Two small servo motors in a robot's forearm each drive a toothed belt, and we must be able to set the belt's tension by hand. This part carries one motor; the two places are mirror images about the x axis.

From the motor's axis, with x along the forearm toward the wrist (the line to the driven pulley lies 8° off x in one place and 10° in the other): the motor is 60 square with a 50 pilot, and four M4 screws come through its 6 mm flange on a 70 circle at 45°, reaching 4 mm beyond it. It passes through an opening in the casting, 65 along x and 62 across. Beside the opening are a flat seat and three M4 threads at (−38, 0) and (38, ±22). In one of the two places the trough's rear end is close by and round, 40 mm in radius about (−11, 4).

The belt needs 2 mm of adjustment each way and pulls with up to about 170 N, 20 mm from the seat. It is dry there. 800 a year.

I bridge the opening with a flat plate that slides on the casting and is then clamped. Three slots, 4.8 mm wide, give the screws 2 mm each way along x. The belt's 170 N is 57 N a screw, which the friction of a tight M4 holds easily.

The motor's screws have only 4 mm to bite, so the threads are in steel: S235 plate, 4.76 mm thick. It is cut by laser, drilled and tapped in a jig, and zinc plated. A 50.4 mm hole takes the pilot.

Across the belt the plate is 61 mm wide, just over the motor's width, and 5.3 mm of steel remain beside the hole. It rests on the seat at its two ends. The rear end tapers to a single screw, because a square corner would hit the trough's round end. As the outline is symmetrical about x, one plate fits both sides.

The part in OpenSCAD (millimetres):

```openscad
// Motor plate.

$fn = 96;

PLATE = 4.76;
SMALL_PILOT = 50;
SMALL_CIRCLE = 70;
MOTOR_PLATE_POINTS = [[-38, 0], [38, -22], [38, 22]];
MOTOR_PLATE = [[-39, 0, 6], [-25, -24.5, 6], [39, -24.5, 6], [39, 24.5, 6], [-25, 24.5, 6]];
BELT_TAKE_UP = 2;  // each way
MOTOR_SCREW = 4;   // drawn at the thread's diameter
eps = 1;

// The area inside a band that is laid round the circles [u, v, radius].
module outline(circles) {
    hull()
        for (c = circles)
            translate([c[0], c[1]])
                circle(r = c[2]);
}

// A flat blank: its outline, the pilot hole and the windows.
module blank_sketch() {
    difference() {
        outline(MOTOR_PLATE);
        circle(d = SMALL_PILOT + 0.4);
        for (p = MOTOR_PLATE_POINTS)
            outline([[p[0] - BELT_TAKE_UP, p[1], 2.4], [p[0] + BELT_TAKE_UP, p[1], 2.4]]);
    }
}

difference() {
    linear_extrude(height = PLATE)
        blank_sketch();

    // motor screws
    for (a = [45 : 90 : 315])
        rotate([0, 0, a])
            translate([SMALL_CIRCLE / 2, 0, -eps])
                cylinder(d = MOTOR_SCREW, h = PLATE + 2 * eps);
}
```
